Four of these hold a combined radiator and fan, 40 kg in all, between the upright side plates of an engine bay. Take the side plate's inner face as the datum: the mounting point is 110 mm out from it. There a rubber buffer 40 mm across stands on the bracket, with an M8 stud pointing 16 mm down and a lock nut 9.2 mm high underneath. A jolt of 3 g puts 300 N on each bracket. The side plate is 5 mm steel with a closed side pod outside, so it can't be bolted through. The bay is warm and damp. Yearly need: 240.

This is a short cantilever from a wall that may only be welded. I cut it from 5 mm S235 and bend it once into an angle. The 60 mm leg laps down the side plate, where its depth resists the tilting moment of 300 N × 110 mm = 33 N m.

The arm is 60 mm wide. Near the bend, 105 mm from the stud, it sees 32 N m, which gives 126 MPa against a yield of 235.

The plate runs 25 mm past the hole, so the buffer's 20 mm radius is fully supported. Plate and lock nut together take 14.2 mm of the 16 mm stud. The hole is 9 mm, which leaves some play for lining up the four feet. Welding and painting follow with the hull.

CAD program (build123d, mm):

```python
"""Cooler bracket. The origin is the middle of the stud's hole, on top of the arm; the side plate's inner face lies at x = 110, and z points up."""

from build123d import *

PLATE, PLATE_R = 5, 6  # hull plate and its inside bend radius
HULL_X = 490
WALL_X = HULL_X - PLATE
BRACKET_W = 60
BRACKET_NOSE = 25
BRACKET_DROP = 60
COOLER_FEET = [(x, y) for x in (-375, 375) for y in (-240, 240)]
CLEAR = {3: 3.4, 4: 4.5, 5: 5.5, 6: 6.6, 8: 9, 10: 11, 12: 13.5}
Z = Vector(0, 0, 1)
LOW = (Align.CENTER, Align.CENTER, Align.MIN)
CUT = Mode.SUBTRACT


def rod(start, way, d, length, mode=Mode.ADD):
    """A round boss or hole in the part that is being built."""
    with Locations(Plane(start, z_dir=way)):
        Cylinder(d / 2, length, align=LOW, mode=mode)


def folded(plane, points, t, radius):
    """Section of bent sheet: the points follow one face, the metal lies to their right, and radius is inside each bend."""
    face = [Vector(*p) for p in points]
    ways = [(b - a).normalized() for a, b in zip(face, face[1:])]
    rights = [Vector(w.Y, -w.X) for w in ways]
    back = [p + (a + b) * t / (1 + a.dot(b)) for p, a, b in zip(face, rights[:1] + rights, rights + rights[-1:])]
    radii = radius if isinstance(radius, tuple) else [radius] * (len(face) - 2)
    with BuildSketch(plane) as section:
        Polygon(*back, *face[::-1], align=None)
        for k, r in enumerate(radii, 1):
            inside, outside = (back[k], face[k]) if ways[k - 1].cross(ways[k]).Z < 0 else (face[k], back[k])
            fillet(section.vertices().sort_by_distance(outside)[0], r + t)
            fillet(section.vertices().sort_by_distance(inside)[0], r)
    return section.sketch


x = COOLER_FEET[-1][0]
hole = CLEAR[8]

with BuildPart() as bracket:
    extrude(folded(Plane.XZ, [(-BRACKET_NOSE, 0), (WALL_X - x, 0), (WALL_X - x, -BRACKET_DROP)], PLATE, PLATE_R), amount=BRACKET_W / 2, both=True)
    rod((0, 0, 0), -Z, hole, PLATE, CUT)

result = bracket.part
```
